This part carries and guides one end of an 11.2 kg battery that is dropped into a spraying drone from above, often by someone who can't see the bay. Measured from the centre of the battery's foot, its end face is 100 mm out, with a groove 21 mm wide and 5.5 mm deep up its middle, and its wider cap begins 215 mm up, which the part must stay below; a 14 mm thick frame beam has its inner face 146 mm out, with 4.5 mm holes 31 mm forward and 95 up, 27 aft and 89 up, and 25 forward and 167 up. It takes half the battery's weight at 4 g, 220 N, in dust, rain and pesticide, and we need 100 a year.

The battery needs a shelf, a side wall and something to find its groove, all held 40 mm off the beam. At 100 a year I print that as one piece in PA12, with no tool.

The shelf is 8 mm thick and reaches 35 mm under the battery. The wall is 5 mm thick and stands 0.5 mm off the end face. A rail 20 mm wide fills the groove with 0.5 mm to spare on each side. Above 180 mm the wall flares out by 9 mm and the rail narrows to a 2 mm point, so a battery that comes in crooked is centred on its way down.

Three 14 mm posts reach the beam, with 3.4 mm pilot holes for 4.2 mm tapping screws. The load hangs about 64 mm from the beam, so the upper screw, some 75 mm above the lower two, is pulled with about 220 x 64 / 75 = 190 N. A web under each lower post braces it to the wall.

The model, in build123d:

```python
"""Starboard battery guide, in the drone's axes: -y is forward, z is up, and the centre of the battery's foot is at BATTERY_AT.
It is drawn on the port side, at +x, and mirrored at the end."""

import functools
from build123d import *

FRONT_PIN_X = 212
ROOT_BASE = 46
BOLT_COLUMNS = (13, 33)
FRONT_END = FRONT_PIN_X - ROOT_BASE
SIDE_X = FRONT_END - BOLT_COLUMNS[0]
SIDE_T = 14
SIDE_IN = SIDE_X - SIDE_T / 2
BATTERY_SIZE = (200, 118, 271)
BATTERY_GROOVE = (21, 5.5)
BATTERY_AT = (0, 181, 335)
GUIDE_SCREWS, GUIDE_H, GUIDE_FLARE = ((150, 430), (208, 424), (156, 502)), (180, 205), 9  # the guides are straight up to the first height, and flare out to the second
LATCH_ROOT = 120
SUB = Mode.SUBTRACT


def block(x0, x1, y0, y1, z0, z1, r=0, mode=Mode.ADD):
    """A box between these faces, its upright edges rounded by r."""
    box = Solid.make_box(abs(x1 - x0), abs(y1 - y0), abs(z1 - z0), Plane((min(x0, x1), min(y0, y1), min(z0, z1))))
    add(box.fillet(r, box.edges().filter_by(Axis.Z)) if r else box, mode=mode)


def post(at, way, d, length, mode=Mode.ADD):
    add(Solid.make_cylinder(d / 2, length, Plane(at, z_dir=way)), mode=mode)


def bore(at, way, d, depth):
    post(at, way, d, depth, SUB)


@functools.cache
def battery_guide():
    """A flared wall and a pointed rail for the battery's groove, with a shelf at their foot."""
    (_, y, z), end = BATTERY_AT, BATTERY_SIZE[0] / 2 + 0.5
    (low, top), face = [z + h for h in GUIDE_H], end - BATTERY_GROOVE[1]
    with BuildPart() as guide:
        block(end, end + 5, y - 40, y + 40, z - 8, z + LATCH_ROOT, 2)
        with BuildSketch(Plane.XZ.offset(40 - y)):
            Polygon((end, z + LATCH_ROOT), (end + 5, z + LATCH_ROOT), (end + 5, low - 1), (end + GUIDE_FLARE + 3, top), (end + GUIDE_FLARE, top), (end, low), align=None)
        extrude(amount=-50)
        block(end - 36, end + 5, y - 40, y + 40, z - 8, z, 2)
        block(face, end, y - 10, y + 10, z, low)
        ConvexPolyhedron([(x, y + s * half, h) for s in (1, -1) for x, half, h in ((face, 10, low), (end + 1, 10, low), (end - 1, 1, top - 6), (end + GUIDE_FLARE + 1, 1, top))])
        for u, v in GUIDE_SCREWS:
            post((end + 2, u, v), (1, 0, 0), 14, SIDE_IN - end - 2)
            bore((SIDE_IN, u, v), (-1, 0, 0), 3.4, 14)
        for u, v in GUIDE_SCREWS[:2]:
            with BuildSketch(Plane.XZ.offset(-u)):
                Polygon((end + 3, v), (end + 3, z), (SIDE_IN - 16, v - 14), (SIDE_IN - 16, v), align=None)
            extrude(amount=2, both=True)
    return guide.part


part = battery_guide()
about = Plane.YZ

with BuildPart() as mirrored:
    add(part.mirror(about))

result = mirrored.part
```
